Under a sealed underwater vehicle, a removable flat lid closes the way in for its drive motors, and this piece gives the lid a true, watertight seat. It is welded to the underside of a floor plate 40 mm thick, round an opening of 900 by 380 mm with 30 mm corners; the hull's side walls are 635 mm to each side of the opening's centre. The lid is 15 mm thick, has a spigot 3 mm deep that enters the opening, and will be drilled to match this piece. The sea pushes the lid on with 66 kPa, and the joint must seal again after every opening. We build three vehicles a year.

Welding will warp any seat, so this frame is cut from S355 plate, drilled and tapped, welded on, and only then faced and grooved.

It is a flat ring 22 mm thick and 70 mm wide, 1040 by 520 mm outside. A groove 20 mm wide and 7.5 mm deep starts 10 mm from the opening. It takes a rubber strip 12 by 10 mm, which is squeezed by a quarter when the lid meets the metal, so bolt torque does not set the squeeze. The groove is wider than the strip because the rubber has to spread.

Fourteen M16 threads stand 48 mm from the opening, outside the groove, so a bolt hole in the lid does not let water in behind the seal. They go right through, which is easy to tap before the frame is welded on; the floor plate then covers their inner ends. Water in a thread could still creep between frame and plate to the opening. So the frame is welded without a gap not only round its outside but also round the opening, where a 5 mm bevel is first ground on its back edge to take the weld.

The model, in build123d:

```python
"""Belly hatch frame. z = 0 is the face on the floor plate's underside, and z points down, out of the hull; the opening's centre is at x = 0, y = -230."""

from math import hypot
from build123d import *

HATCHES = {"battery": (-500, 500, -2900, -960), "machinery": (-500, 500, -60, 780), "belly": (-450, 450, -420, -40), "tail": (-350, 350, 1260, 2040)}
HATCH_RIM = 70
HATCH_BOLT_LINE = 48
HATCH_R = 30
HATCH_FRAME_T = 22
GASKET_LAND = 10
GROOVE_W = 20
GROOVE_DEPTH = 7.5


def top(z=0):
    return Plane.XY.offset(z)


def border_of(bounds, across, along):
    """Evenly spaced places round a rectangle."""
    u0, u1, v0, v1 = bounds
    return [(u0 + (u1 - u0) * i / across, v0 + (v1 - v0) * j / along) for i in range(across + 1) for j in range(along + 1) if i in (0, across) or j in (0, along)]


def grown(bounds, by):
    return bounds[0] - by, bounds[1] + by, bounds[2] - by, bounds[3] + by


def outline(*corners):
    """A polygon; a third number rounds that corner."""
    with BuildSketch() as sketch:
        Polygon(*[corner[:2] for corner in corners], align=None)
        for u, v, *radius in corners:
            if radius and radius[0]:
                fillet(min(sketch.vertices(), key=lambda p: hypot(p.X - u, p.Y - v)), radius[0])
    return sketch.sketch


def panel(u0, u1, v0, v1, r=0):
    return outline((u0, v0, r), (u1, v0, r), (u1, v1, r), (u0, v1, r))


def discs(d, spots=((0, 0),)):
    with BuildSketch() as sketch:
        with Locations(*spots):
            Circle(d / 2)
    return sketch.sketch


def pad(plane, sketch, start, end, mode=Mode.ADD):
    """Extrudes a sketch between two distances from a plane."""
    extrude(plane.offset(start) * sketch, end - start, dir=plane.z_dir, mode=mode)


def cut(plane, sketch, start=-4000, end=4000):
    pad(plane, sketch, start, end, Mode.SUBTRACT)


def hatch_bolts(hatch):
    return border_of(grown(HATCHES[hatch], HATCH_BOLT_LINE), 5, round((HATCHES[hatch][3] - HATCHES[hatch][2]) / 200))


def band(opening, r, inner, outer):
    """A strip round an opening with corners r, between two distances from its edge."""
    return panel(*grown(opening, outer), r + outer) - panel(*grown(opening, inner), r + inner)


opening = HATCHES["belly"]
r = HATCH_R
d = 16
bolts = hatch_bolts("belly")

with BuildPart() as frame:
    pad(top(), panel(*grown(opening, HATCH_RIM), 25), 0, HATCH_FRAME_T)
    cut(top(), panel(*opening, r))
    cut(top(HATCH_FRAME_T), band(opening, r, GASKET_LAND, GASKET_LAND + GROOVE_W), -GROOVE_DEPTH, 0)
    cut(top(), discs(d, bolts))

result = frame.part
```
